- Closes a wiring bay in the side of an air-driven lift and holds the two plugs of its end switches. Datum: the middle of the bay.
- Bay: 39 mm along the unit, 44 mm across, 9.5 mm deep. Around it lies a flat face, 63 x 66 mm, with four M3 threads 51 mm apart lengthwise and 26 mm across.
- Leads: 2.6 mm thick, entering at the rear end, 18.5 mm to each side.
- Plugs: M8 x 1 thread, 13.5 mm long, with a flat 3.5 mm from its centre, on the side away from its lead. Behind the panel each has a body 12 mm across and 9 mm deep, and a boot reaching 10 mm toward its lead. Nuts are 13 mm across flats and 4 mm high.
- Plugs must not turn when cables are screwed on.
- Indoor air, handled often; 300 a year.

A flat sheet does this job, and laser cutting gives the outline and the keyed holes in one step without a punch. I take 304, 1.5 mm thick, and tumble it, since hands and cables touch it often. With the 4 mm nut, that leaves 8 mm of plug thread for the cable.

The plate measures 61 x 50 mm with 3 mm corners, so it covers the bay and stays inside the flat face. Four 3.4 mm holes match the M3 threads.

The plugs sit 10 mm forward of the middle. Their boots then end at the middle, and the rear half of the bay is free for the leads to bend. They are 22 mm apart, which leaves 7 mm between the corners of the nuts for a socket. Each hole is 8.3 mm across with a flat 3.65 mm from its centre. That follows the plug's own flat with 0.15 mm of play and stops it from turning.

The part in build123d (millimetres):

```python
"""Plug plate."""

from build123d import *

PLATE_LEN, PLATE_W, PLATE_T, PLATE_R = 61, 50, 1.5, 3
PLATE_SCREW = 3
PLATE_SCREWS = (51, 26, 2, 2)
PLUG_THREAD = 8
PLUG_FLAT = 3.5
PLUG_PLAY = 0.15
PLUG_AT, PLUG_ASIDE = 10, 11  # from the middle of the plate
PLUGS = [(PLUG_AT, PLUG_ASIDE), (PLUG_AT, -PLUG_ASIDE)]
CLEAR = {2: 2.4, 3: 3.4, 4: 4.5, 5: 5.5}

with BuildPart() as plate:
    with BuildSketch():
        RectangleRounded(PLATE_LEN, PLATE_W, PLATE_R)
    extrude(amount=PLATE_T)
    with GridLocations(*PLATE_SCREWS):
        Hole(CLEAR[PLATE_SCREW] / 2)
    # A flat in each hole keeps the plug from turning.
    with BuildSketch(), Locations(*PLUGS):
        Circle(PLUG_THREAD / 2 + PLUG_PLAY)
        with Locations((PLUG_FLAT + PLUG_PLAY, 0)):
            Rectangle(PLUG_THREAD, PLUG_THREAD, align=(Align.MIN, Align.CENTER), mode=Mode.SUBTRACT)
    extrude(amount=PLATE_T, mode=Mode.SUBTRACT)

result = plate.part
```
